A stepper motor turns this screw at up to 15 rev/s to drive a slide's carriage, 1 mm a turn. Take the front face of its bearing pair as zero. Behind it lie the two inner rings, 6 mm bore, 8.2 mm across their faces and 7 mm deep together; next comes a clamp coupling with a 6 mm bore, and the motor's shaft ends 16.2 mm back. In front, the screw passes an 11 mm opening and runs in a plastic nut threaded M10 × 1, right hand, whose far end travels out to 147.4 mm. The slide's end plate stands at 165.9 mm. Thrust reaches 155 N either way, and 89 N must not turn the screw when the motor is off. It runs open with a little oil, from -18 to 82 °C; the year's need is 400.

Thrust is small: 155 N on the 6 mm journal is 155 / 28 = 5.5 MPa. Straightness, a smooth thread and a true journal matter more. I roll the thread on C45 rod, which leaves smooth flanks for the plastic nut, turn the journal and nickel-plate the whole against rust.

The thread is 151.6 mm long, so about 4 mm stays beyond the nut at its far end. The tip is free; the nut steadies it, and no third support has to be lined up.

The step from thread to journal is the thrust shoulder. Its 0.7 mm chamfer leaves a face of 8.6 mm, which covers the inner ring. The journal is 15 mm long: 7 mm for the bearings and 8 mm for the coupling, ending 1.2 mm short of the motor's shaft. It is made 5.99 mm, to reach 6 h6 once plated.

The lead angle is about 2°, well below the friction angle, so the screw locks itself.

CAD program (FreeCAD, mm):

```python
"""Lower lead screw."""

import FreeCAD as App
import Part
from FreeCAD import Vector

TRAVEL_X = 101.6
BASE_EXTRA = 63.5  # a base is so much longer than its travel
BASE_X = TRAVEL_X + BASE_EXTRA
LEAD_D = 10
LEAD_IN = 0.3  # chamfer at bores, seats and shaft ends
SHOULDER_X = -0.8  # the screw's shoulder, measured from the motor end of the slide's base; the solid below has it at z = 0, with the journal under it
SCREW_SHORT, SCREW_CHAMFER = 14.3, 0.7
JOURNAL_D, JOURNAL_L = 5.99, 15  # 6 h6 once it is plated


def thread_length(base_length):
    return base_length - SCREW_SHORT - SHOULDER_X


base_length = BASE_X

screw = Part.makeCylinder(LEAD_D / 2, thread_length(base_length))
screw = screw.makeChamfer(SCREW_CHAMFER, [e for e in screw.Edges if isinstance(e.Curve, Part.Circle)])

journal = Part.makeCylinder(JOURNAL_D / 2, JOURNAL_L, Vector(0, 0, -JOURNAL_L))
journal = journal.makeChamfer(LEAD_IN, [e for e in journal.Edges if e.BoundBox.ZMax < -JOURNAL_L / 2])

result = screw.fuse(journal).removeSplitter()
Part.show(result)
```
